Tie the two side rails of a robot's upper frame together at their rear ends. The rails are 25 mm square steel tubes, parallel, with their inner faces 430 mm apart.

Put zero midway between them, on the rails' centre height. A tank dome ends 22.5 mm ahead of your axis. A suction pipe's flange reaches up to 36 mm below it. Two sheet brackets for a body cover are welded on at 180 mm to each side.

The frame stands on four posts 610 mm high. Someone may shove its push handle sideways with 200 N, 556 mm above the posts' feet, and the rear pair with your piece must resist that as a portal. All joints are welded shut, then the frame is washed and powder coated. We build 200 frames a year.

The piece works as the top of a portal, so its corners must carry bending. A flat bar would be too limp on edge one way or the other; square tube is equally stiff both ways and meets the rails flush. I take 25 × 25 × 3 mm S235, sawn to 430 mm.

With fixed feet, each upper corner sees about 200 × 556 / 4 = 28 N m. Over a section modulus of 1,590 mm³ that is 18 MPa, far below the yield of 235. The size follows from the rails, not from the stress.

The front face is 10 mm clear of the tank dome, and the flat underside gives the brackets a place to weld.

One 4 mm hole in the middle of the lower wall is the only other feature. Welding closes both ends, and hot air must get out; facing down, the hole also lets wash water drain.

The model, in build123d:

```python
"""Cross rail."""

from build123d import *

CUT = Mode.SUBTRACT
UP = (Align.CENTER, Align.CENTER, Align.MIN)
TUBE = 25
TUBE_T = 3
TUBE_R = 4
POST_X = 227.5


def rod(d, low, high, places=(Location(),), mode=Mode.ADD):
    """A cylinder between two heights, at each place."""
    with Locations(*[place * Pos(0, 0, min(low, high)) for place in places]):
        Cylinder(d / 2, abs(high - low), align=UP, mode=mode)


def bore(d, low, high, places=(Location(),)):
    rod(d, low, high, places, CUT)


def square_tube(plane, low, high):
    with BuildSketch(plane.offset(low), mode=Mode.PRIVATE) as section:
        RectangleRounded(TUBE, TUBE, TUBE_R)
        RectangleRounded(TUBE - 2 * TUBE_T, TUBE - 2 * TUBE_T, TUBE_R - TUBE_T, mode=CUT)
    extrude(section.sketch, amount=high - low, dir=plane.z_dir)


with BuildPart() as rail:
    square_tube(Plane.YZ, TUBE / 2 - POST_X, POST_X - TUBE / 2)
    bore(4, -TUBE, 0)  # vent

result = rail.part
```
